A fixed shaft inside a hollow piston rod makes a clamp's arm turn as it rises: three 4 mm balls, 120 degrees apart and centred 4.2 mm from the axis, climb from z = 15.5 to 41.5 above the shaft's lower end, straight for 12 mm and then 90 degrees right-handed over 14 mm. The shaft stands in a cover with a 10.5 mm nest up to z = 4.95, flat 4.05 mm from the axis with 2 mm corners, then a 12 mm hole to z = 10.5 that it must seal with a 9.5 x 1.5 O-ring, and a 3 mm pin crosses it at z = 2.6, square to the flat; above, it must clear an 8.2 mm bore around the balls and the rod's hollow, which ends at z = 52.5. It takes 4.4 N m with the arm blocked, runs greased at 200 mm/s, may add no more than 1.2 degrees of play to the arm, and 3,000 are needed a year.

Rolling balls press hard on small spots, so the shaft is 42CrMo4, turned, milled, hardened and ground to 7.9 mm. The three grooves are 1.8 mm deep and leave a 4.29 mm core. At 4.4 N m that core alone sees 284 MPa of shear.

Each groove is a gothic arch of 2.25 mm radius, so a ball bears on the flanks 40 degrees from the floor. It has 0.025 mm to each side, or 0.7 degrees in all where the groove is straight. On the helix, which leans 29 degrees at the ball's centre, the same gap lets the arm turn 0.78 degrees. The cross pin's play in its hole, up to 0.024 mm over a length of 8 mm, adds 0.17 degrees each way, which makes 1.12 in all. A gap of 0.04 mm would give 1.25 degrees on the helix alone, 0.05 more than the arm may have. The turn starts and ends over 2 mm blends, which spread the jolt at 200 mm/s. Each groove runs 1 mm past the ball's travel, and its rims slope away so that a three-axis mill reaches all of it.

The foot is 11.9 mm in its 12 mm hole. It floats on the pin and O-ring, so the three balls centre the shaft and share the load. The tail's flat turns the 3.01 mm pin hole into line at assembly. The tail is 9.4 mm, as at 10 mm the flat's two upright edges would overlap the nest's corners by 0.008 mm. The smaller tail also leaves room for the foot's 0.05 mm of float to each side.

The part in FreeCAD (millimetres):

```python
"""Cam shaft. Fixed shaft with three closed ball grooves, its foot sealed and pinned in the cover."""

import math
import FreeCAD as App
import Part
from FreeCAD import Vector

CLAMP_STROKE, SWING_STROKE, SWING = 12, 14, 90
STROKE = CLAMP_STROKE + SWING_STROKE
EDGE = 0.3
RECESS_H = 6
CORD_GROOVE_W = 2
CORD_GROOVE_DEPTH = 1.15
COVER_SUNK, COVER_TOP = 0.2, 11  # above the clamp's mounting face, which lies 0.5 mm below the shaft's lower end
FLANGE_H = RECESS_H - COVER_SUNK
PIN = 3
PIN_Z = COVER_SUNK + FLANGE_H / 2
PIN_CSK = 3.8
SHAFT, SHAFT_SUNK, SHAFT_L = 8, 0.5, 51.5
FOOT, FOOT_H, FOOT_RING_Z = 12, 10.3, 6
SHAFT_GROUND, FOOT_TURNED = SHAFT - 0.1, FOOT - 0.1  # the foot floats on its pin, so the three balls centre the shaft and share the load
TAIL, TAIL_H, TAIL_FLAT = 9.4, 5, 4  # its shoulder stops the foot in the cover and its flat clocks it, narrow enough to clear the nest's corners
TAIL_HOLE = PIN + 0.01  # a push fit on the cross pin in bare steel
RELIEF, RELIEF_W, SHAFT_TIP = 7.5, 1.5, 0.8
BALL, BALLS, BALL_RADIUS, BALL_Z = 4, 3, 4.2, 5  # centres from the axis and above the piston's underside
BALL_PLAY = 0.025  # to each flank at most, as the grooves are milled, polished and gauged but not ground
FLANK_R, CONTACT, WRAP = 2.25, 40, 55  # gothic groove: the ball bears 40 degrees from the floor, on arcs that run to 55
RIM = 44  # beyond the arcs the rims fall away at this slope, so that three axes reach a whole groove
BLEND, OVERRUN = 2, 1  # the swing starts and ends over a blend; the grooves run on, so the balls are never the stops
CAM_RATE = SWING / (SWING_STROKE - BLEND)  # degrees a mm between the blends
CAM_STAGES = [-OVERRUN, CLAMP_STROKE, CLAMP_STROKE + BLEND, STROKE - BLEND, STROKE, STROKE + OVERRUN]  # straight, blend, helix, blend, straight
TRACK_Z = COVER_TOP + BALL_Z - SHAFT_SUNK


def polar(radius, degrees):
    return radius * math.cos(math.radians(degrees)), radius * math.sin(math.radians(degrees))


def track_plane(rise):
    """Square across a cam groove at the ball's centre, with the piston so far above its bottom stop; x points away from the axis."""
    done = min(max(rise - CLAMP_STROKE, 0), SWING_STROKE)
    near = min(done, SWING_STROKE - done)  # to the nearer end of the swing
    rate = CAM_RATE * min(near / BLEND, 1)
    turn = rate * (near - min(near, BLEND) / 2)
    x, y = polar(BALL_RADIUS, turn if near == done else SWING - turn)
    x_dir = Vector(x, y, 0)
    z_dir = Vector(-y * math.radians(rate), x * math.radians(rate), 1)
    return App.Placement(Vector(x, y, TRACK_Z + rise), App.Rotation(x_dir, z_dir.cross(x_dir), z_dir, "ZXY"))


def flank(angle):
    """Point of the groove's section on its arc, at this angle from the floor."""
    return Vector(*polar(FLANK_R, 180 - angle)) - Vector(*polar(FLANK_R - BALL / 2, 180 - CONTACT)) + Vector(0, BALL_PLAY, 0)


def floor_angle():
    """The angle at which the two flanks meet."""
    return math.degrees(math.asin(-flank(0).y / FLANK_R))


def section(*points):
    """Half the section of a turned shape, from (radius, z) points."""
    corners = [Vector(r, 0, z) for r, z in points]
    return Part.Face(Part.makePolygon(corners + corners[:1]))


def groove(face, root, z, width):
    """Section points of a groove from one diameter to another, going up."""
    return [(face / 2, z), (root / 2, z), (root / 2, z + width), (face / 2, z + width)]


def ball_track():
    """What one cam groove takes out: straight, blend, helix, blend, straight, and a round end at each."""
    floor = Vector(flank(floor_angle()).x, 0, 0)
    contact, wrap = flank(CONTACT), flank(WRAP)
    rim = Vector(0, wrap.y - wrap.x * math.tan(math.radians(90 - RIM)), 0)
    contact_2, wrap_2, rim_2 = [Vector(p.x, -p.y, 0) for p in (contact, wrap, rim)]
    half = Part.Face(Part.Wire([
        Part.Arc(floor, contact, wrap).toShape(),
        Part.LineSegment(wrap, rim).toShape(),
        Part.LineSegment(rim, Vector(0, 0, 0)).toShape(),
        Part.LineSegment(Vector(0, 0, 0), floor).toShape(),
    ]))
    whole = Part.Wire([
        Part.Arc(floor, contact, wrap).toShape(),
        Part.LineSegment(wrap, rim).toShape(),
        Part.LineSegment(rim, rim_2).toShape(),
        Part.LineSegment(rim_2, wrap_2).toShape(),
        Part.Arc(wrap_2, contact_2, floor).toShape(),
    ])
    pieces = []
    for low, high in zip(CAM_STAGES, CAM_STAGES[1:]):
        steps = 24 if CLAMP_STROKE <= low < STROKE else 1
        wires = [whole.transformed(track_plane(low + (high - low) * k / steps).toMatrix()) for k in range(steps + 1)]
        pieces.append(Part.makeLoft(wires, True, False))
    for rise, way in ((CAM_STAGES[0], -1), (CAM_STAGES[-1], 1)):
        end = half.revolve(Vector(0, 0, 0), Vector(way, 0, 0), 180)
        pieces.append(end.transformed(track_plane(rise).toMatrix()))
    return pieces[0].multiFuse(pieces[1:])


tail, foot, shaft, track = TAIL / 2, FOOT_TURNED / 2, SHAFT_GROUND / 2, ball_track()
cam = section((0, 0), (tail - EDGE, 0), (tail, EDGE), (tail, TAIL_H), (foot - EDGE, TAIL_H), (foot, TAIL_H + EDGE),
              *groove(FOOT_TURNED, FOOT - 2 * CORD_GROOVE_DEPTH, FOOT_RING_Z, CORD_GROOVE_W),
              (foot, FOOT_H - EDGE), (foot - EDGE, FOOT_H), (RELIEF / 2, FOOT_H), (RELIEF / 2, FOOT_H + RELIEF_W), (shaft, FOOT_H + RELIEF_W),
              (shaft, SHAFT_L - SHAFT_TIP), (shaft - SHAFT_TIP, SHAFT_L), (0, SHAFT_L)).revolve(Vector(0, 0, 0), Vector(0, 0, 1), 360)
for k in range(BALLS):
    cam = cam.cut(track.rotated(Vector(0, 0, 0), Vector(0, 0, 1), 360 * k / BALLS))

# The tail's flat with its lead-in, and the pin hole square to it
flat = [(TAIL_FLAT - EDGE, 0), (foot, 0), (foot, TAIL_H), (TAIL_FLAT, TAIL_H), (TAIL_FLAT, EDGE), (TAIL_FLAT - EDGE, 0)]
cam = cam.cut(Part.Face(Part.makePolygon([Vector(-tail, y, z) for y, z in flat])).extrude(Vector(TAIL, 0, 0)))
pin_at = Vector(0, TAIL_FLAT, PIN_Z - SHAFT_SUNK)
cam = cam.cut(Part.makeCylinder(TAIL_HOLE / 2, TAIL, pin_at, Vector(0, -1, 0)))
cam = cam.cut(Part.makeCone(PIN_CSK / 2, 0, PIN_CSK / 2, pin_at, Vector(0, -1, 0)))

result = cam
Part.show(result)
```
